Design the part that holds motor, rear bearing and brake of a robot joint, and ties the reducer to the joint's housing. Heights are from its front face.

- Front: a reducer and plate, 110 mm across, with twelve M4 screws on a 102 mm circle, every 30° from 0°. The plate's 85 mm spigot enters by 4 mm.
- Stator: 85 mm across, from 10.5 to 26.5 mm, bonded; its windings reach 32 mm.
- Bearing 37 × 7 from 33 mm, with a wave spring 1.4 mm high behind it.
- Housing: a 90 mm bore, its seat at 9 mm. Eight M4 screws on a 98 mm circle, 15° each side of 0°, 90°, 180° and 270°; a 4 mm dowel at 135°.
- Brake at 43 mm: a 39 mm pilot, three M3 on a 62 mm circle from 30°. Three M3 standoffs on a 79 mm circle from 60°.
- The motor's plug, 7 × 13 mm, passes at 120°, 38.3 mm out.
- 150 N m peak from reducer to housing; motor 4.8 N m. 300 a year.

The 150 N m only has to cross from the reducer's screws to the housing's. I put both circles in one flange, 110 mm across and 9 mm thick, so that load never enters the barrel. The barrel sees just the motor's 4.8 N m and the brake, and 2.5 mm of wall round the stator is enough.

Everything is round, so it is turned from 6061, then drilled and milled. Spigot bore, stator bore and bearing bore all open to the front and can be turned in one clamping, which keeps rotor and stator concentric. A 1.2 mm step stops the stator at its depth.

The end wall is 10 mm thick; it houses the bearing and gives the M3 screws their thread. A raised ring on its back centres the brake. An 18 × 8 mm slot lets the motor's plug through. A slot in the end wall alone would be out of the plug's reach: its outer corners stand 42.3 mm from the axis, and the stator's step in front of the wall leaves only 41.3 mm. So the slot runs on through that step, 16.5 mm deep from the brake's face, and leaves 2.4 mm of wall outside it. The dowel also gets a slot, because the 90 mm bore already centres the cup and a round hole would fight it.

CAD program (build123d, mm):

```python
"""Large motor cup. z runs from the joint's output end toward the brake; the cup's front face lies at z = 51."""

from math import hypot, pi
from build123d import *

def spaced(count, first=0.0):
    """Angles at even steps round a circle."""
    return [first + 360 * k / count for k in range(count)]


def pin_row(size, count, back=0):
    """A socket's pins, along and across it."""
    return [(-back, (k - (count - 1) / 2) * (size[1] - 1) / count) for k in range(count)]


def flat_three(wire):
    """How wide three wires lie side by side."""
    return 3 * wire + 2 * WIRE_GAP


SLIDE = 0.015  # off a shaft's radius: a pilot in its H7 bore
DOWEL_PLAY, DOWEL_FREE = 0.03, 0.25  # a dowel that clocks a piece stands in a slot: so much wider than it, and so much free toward each end
LEAD = 0.5  # lead-in chamfer
EDGE = 0.3  # broken edge
BOARD = 1.6
SPRING_HIGH = 1.4  # wave spring as fitted


class LARGE:
    """J1 to J3."""
    r, wall = 57.5, 4  # housing
    axis_z, branch = 76, 62  # the branch's axis, and its shoulder from the joint's axis
    length, trim, cap = 134, 8, 11
    cap_m, cap_screw, cap_r, lug_r, lug_high, dish_r = 3, 20, 51, 4.5, 14, 46
    mark_at = 135  # zero mark
    # sleeve and hub that join two links
    sleeve, sleeve_r, hub_r, mouth_r, room_r = 14.5, 54.7, 50, 42, 42
    cross_m, cross_screw, cross_z, cross_at = 5, 12, 7, spaced(8, 22.5)
    dowel, dowel_long, dowel_r = 4, 10, 46
    out_m, out_screw, out_r, out_at = 5, 14, 37.5, spaced(8)
    # strain wave reducer, size 25
    gear_z, gear_long, gear_r, ring_r, ring_wide, teeth_r = 12, 34, 55, 42.5, 10, 31.5
    race_r, hat_r, hat_thick, seal_rings = 43.5, 42, 3, (66, 90)
    gear_m, gear_screw, gear_bolt_r, gear_at = 4, 35, 51, spaced(12)
    # motor cup and the seat that holds it
    plate, cup_flange, cup_r, cup_room_r, cup_wall, seat = 5, 9, 45, 41.3, 10, 8
    seat_m, seat_screw, seat_bolt_r, seat_at = 4, 16, 49, [a + b for a in spaced(4) for b in (-15, 15)]
    seat_dowel_at = 135
    # frameless motor 85 x 16
    stator_r, stack, winding, winding_r, gap_r, rotor_bore_r = 42.5, 16, 5.5, 40.3, 31.5, 25.5
    lead_r, motor_lead, lead_slot = 38.3, 4.5, (18, 8)  # the slot's length and width suit the motor's plug
    # rotor shaft, sealed 6805 bearings, 24 x 32 x 4 lip seal and cable tube
    shaft_r, shaft_bore_r, bearing_r, bearing_wide, race_split_r = 12.5, 10.5, 18.5, 7, 14.4
    seal_r, seal_z, seal_wide, tube_r, tube_bore_r = 16, 7, 4, 9.5, 7.5
    tube_seat_r = 8.5  # for a sealed 6703 bearing, 17 x 23 x 4
    spring_waves, spring_sheet, spring_free, spring_force = 4, 0.6, 2.1, 265  # the wave generator thrusts against it with up to 120 N
    # brake, encoder rings and boards
    brake_r, brake_long, brake_m, brake_screw, brake_bolt_r = 35.5, 18, 3, 20, 31
    pole_pairs, scale_r, output_hub_long, set_m, set_screw = 64, 32.5, 6.5, 2.5, 6
    post_m, post_flats, post_r, long_post, short_post, board_screw = 3, 5.5, 39.5, 30, 10, 6
    board_r, board_hole_r, wire, pin_hole, motor_plug = 44, 9, 3, 1.7, (7, 13, 7.5)
    bus_plug, signal_plug = (12, 11, 6), (12, 6, 6)  # one after the other, they pass the cable tube's liner
    liner, bush = 0.5, 8  # the liner's wall, and the length of the bush that grips the harness


class SMALL:
    """J4 to J6."""
    r, wall = 37.5, 3.5
    axis_z, branch = 46, 56
    length, trim, cap = 90, 7, 11
    cap_m, cap_screw, cap_r, lug_r, lug_high, dish_r = 2.5, 20, 32, 3.5, 12, 28.5
    mark_at = 180  # zero mark
    # sleeve and hub that join two links
    sleeve, sleeve_r, hub_r, mouth_r, room_r = 9.5, 34.7, 31, 24, 32
    cross_m, cross_screw, cross_z, cross_at = 3, 10, 4.7, spaced(6, 30)
    dowel, dowel_long, dowel_r = 3, 8, 27.5
    out_m, out_screw, out_r, out_at = 3, 10, 22, spaced(6)
    # strain wave reducer, size 14
    gear_z, gear_long, gear_r, ring_r, ring_wide, teeth_r = 8, 24, 35, 25, 7, 17.6
    race_r, hat_r, hat_thick, seal_rings = 26.5, 26, 2.4, (37.5, 56)
    gear_m, gear_screw, gear_bolt_r, gear_at = 3, 25, 32, spaced(8)
    # motor cup and the seat that holds it
    plate, cup_flange, cup_r, cup_room_r, cup_wall, seat = 4, 6, 27.5, 24.2, 7, 5
    seat_m, seat_screw, seat_bolt_r, seat_at = 3, 10, 30.5, spaced(8, 22.5)
    seat_dowel_at = 146.25
    # frameless motor 50 x 8
    stator_r, stack, winding, winding_r, gap_r, rotor_bore_r = 25, 8, 4, 23.4, 17.5, 13
    lead_r, motor_lead, lead_slot = 21.5, 3, (13, 6)
    # rotor shaft, sealed 6803 bearings, 16 x 22 x 3 lip seal and cable tube
    shaft_r, shaft_bore_r, bearing_r, bearing_wide, race_split_r = 8.5, 6.25, 13, 5, 9.95
    seal_r, seal_z, seal_wide, tube_r, tube_bore_r = 11, 4.3, 3, 5.5, 4
    tube_seat_r = 5  # for a sealed 6700 bearing, 10 x 15 x 4
    spring_waves, spring_sheet, spring_free, spring_force = 3, 0.45, 2.3, 85  # against up to 40 N
    # brake, encoder rings and boards
    brake_r, brake_long, brake_m, brake_screw, brake_bolt_r = 19.5, 12, 2.5, 16, 16.7
    pole_pairs, scale_r, output_hub_long, set_m, set_screw = 32, 17.25, 4.5, 2, 4
    post_m, post_flats, post_r, long_post, short_post, board_screw = 2.5, 5, 22.5, 22, 8, 5
    board_r, board_hole_r, wire, pin_hole, motor_plug = 27, 6, 2, 1.1, (5, 9, 6)
    bus_plug, signal_plug = (8, 5.5, 4), (8, 5.5, 4)
    liner, bush = 0.25, 5


BRAKE_AT = spaced(3, 30)
POST_AT = spaced(3, 60)
MOTOR_LEAD_AT = 120
WIRE_GAP = 0.2
RUN = 4
POLE = 1.5
TRACK_STEP = 3.6
SCALE_WIDE = 7.5
CHIP = (5, 5, 0.9)
CHIP_AIR = 0.4
SENSOR_GAP = CHIP[2] + CHIP_AIR  # from the board to a ring
TUBE_BEARING_WIDE = 4
for j in (LARGE, SMALL):  # the levels at which the parts stack up
    j.skirt_r = j.gear_r + 0.2
    j.race_z = j.gear_z + j.ring_wide + 0.5
    j.plate_z = j.gear_z + j.gear_long
    j.cup_z = j.plate_z + j.plate
    j.seat_z = j.cup_z + j.cup_flange
    j.seat_back = j.seat_z + j.seat
    j.front_bearing_z = j.plate_z + 2
    j.plate_back = j.front_bearing_z + j.bearing_wide
    j.stack_z = j.plate_back + 1 + j.winding
    j.stack_back = j.stack_z + j.stack
    j.rear_bearing_z = j.stack_back + j.winding + 1
    j.spring_z = j.rear_bearing_z + j.bearing_wide
    j.brake_z = j.rear_bearing_z + j.cup_wall
    j.disc_z = j.brake_z + 3
    j.motor_hub_z = j.brake_z + j.brake_long + 0.5
    j.encoder_board_z = j.brake_z + j.long_post
    j.motor_face, j.output_face = j.encoder_board_z - SENSOR_GAP, j.encoder_board_z + BOARD + SENSOR_GAP
    j.tube_bearing_z = j.motor_face - TUBE_BEARING_WIDE
    j.shaft_end, j.tube_end = j.tube_bearing_z - 0.3, j.output_face + j.output_hub_long
    j.scale_bore_r, j.chip_r = j.scale_r - SCALE_WIDE, j.pole_pairs * POLE / pi - TRACK_STEP / 2
    j.drive_board_z = j.encoder_board_z + BOARD + j.short_post
    j.top = j.length + j.trim + j.cap
    j.hub_seat_r, j.ring_seat_r, j.tube_end_r = j.shaft_r - 0.5, j.shaft_r - 1, j.tube_r - 0.5
    j.nose_r = j.hub_seat_r - SLIDE  # the lip runs on it, and the wave generator slips over it
    j.lip_r, j.pilot_r = j.race_split_r + 1.1, j.bearing_r + 1
    j.bend = 3.5 * j.wire
    j.bus_r = (j.cup_r + j.r - j.wall) / 2  # where the harness passes the motor cup
    j.bore_plug_x, j.tie_x = -j.bend - RUN - j.bus_plug[0] / 2, -j.bend - 1.5
    j.branch_plug_x = j.bus_r - j.bend - j.bus_plug[0] / 2
    j.stacker_r = j.board_r - 5
    j.lane, j.flat = j.wire + WIRE_GAP, flat_three(j.wire)
    j.bus_y, j.signal_y = (j.lane - j.bus_plug[1] - 0.2) / 2, (j.lane + j.signal_plug[1] + 0.2) / 2
    j.bus_pins, j.signal_pins = [pin_row(plug, count, plug[0] / 2 - 1.5) for plug, count in ((j.bus_plug, 2), (j.signal_plug, 3))]
    j.motor_pins = pin_row(j.motor_plug, 3, -1)
HIGH = (Align.CENTER, Align.CENTER, Align.MAX)


def broken(points):
    """A profile of (r, z) points; a third number chamfers that corner."""
    out = []
    for before, (r, z, *size), after in zip(points[-1:] + points[:-1], points, points[1:] + points[:1]):
        for to in (before, after) if size else ():
            share = size[0] / hypot(to[0] - r, to[1] - z)
            out.append((r + (to[0] - r) * share, z + (to[1] - z) * share))
        out += [] if size else [(r, z)]
    return out


def section(points):
    """The sketch of such a profile, to be revolved about z."""
    with BuildSketch(Plane.XZ) as sketch:
        Polygon(*broken(points), align=None)
    return sketch.sketch


def circle_of(radius, angles, z=0, upward=False):
    """Places on a bolt circle; holes and screws go toward -z, or toward +z if upward."""
    return [Rot(0, 0, a) * Pos(radius, 0, z) * Rot(180 * upward, 0, 0) for a in angles]


def drill(places, d, deep, above=0):
    """Holes from these places."""
    with Locations(*[p * Pos(0, 0, above) for p in places]):
        Cylinder(d / 2, deep + above, align=HIGH, mode=Mode.SUBTRACT)


def dowel_slot(places, d, deep):
    """Slots along each place's x, which points at the pilot or the other dowel, so that the two never fight."""
    with BuildPart(mode=Mode.PRIVATE) as tool:
        with BuildSketch():
            SlotCenterToCenter(2 * DOWEL_FREE, d + DOWEL_PLAY)
        extrude(amount=-deep)
    add([place * tool.part for place in places], mode=Mode.SUBTRACT)


def seat_dowel(j, upward=False):
    """The dowel that clocks the cartridge in its housing."""
    return circle_of(j.seat_bolt_r, [j.seat_dowel_at], j.seat_z, upward)


def cup_profile(j):
    can, pilot, spring = j.cup_r - SLIDE, j.pilot_r - SLIDE, j.spring_z + SPRING_HIGH
    return [(j.stator_r, j.cup_z, LEAD), (j.gear_r, j.cup_z, EDGE), (j.gear_r, j.seat_z, LEAD), (can, j.seat_z), (can, j.brake_z, 1),
            (pilot, j.brake_z), (pilot, j.brake_z + 1.5, EDGE), (j.lip_r, j.brake_z + 1.5), (j.lip_r, spring), (j.bearing_r, spring),
            (j.bearing_r, j.rear_bearing_z, LEAD), (j.cup_room_r, j.rear_bearing_z), (j.cup_room_r, j.stack_back), (j.stator_r, j.stack_back)]


def lead_slot(j, grow=0):
    with BuildSketch() as slot:
        SlotOverall(j.lead_slot[0] + grow, j.lead_slot[1] + grow, rotation=90)
    return slot.sketch


j = LARGE

with BuildPart() as part:
    revolve(section(cup_profile(j)), Axis.Z)
    drill(circle_of(j.gear_bolt_r, j.gear_at, j.seat_z), j.gear_m, j.cup_flange)
    drill(circle_of(j.seat_bolt_r, j.seat_at, j.seat_z), j.seat_m, j.cup_flange)
    dowel_slot(seat_dowel(j), j.dowel, j.cup_flange)
    drill(circle_of(j.brake_bolt_r, BRAKE_AT, j.brake_z), j.brake_m, j.cup_wall)
    drill(circle_of(j.post_r, POST_AT, j.brake_z), j.post_m, j.cup_wall)
    # the slot runs on through the stator's step, which would stop the motor's plug
    extrude(circle_of(j.lead_r, [MOTOR_LEAD_AT], j.brake_z)[0] * lead_slot(j), amount=j.brake_z - j.stack_back, dir=(0, 0, -1), mode=Mode.SUBTRACT)

result = part.part
```
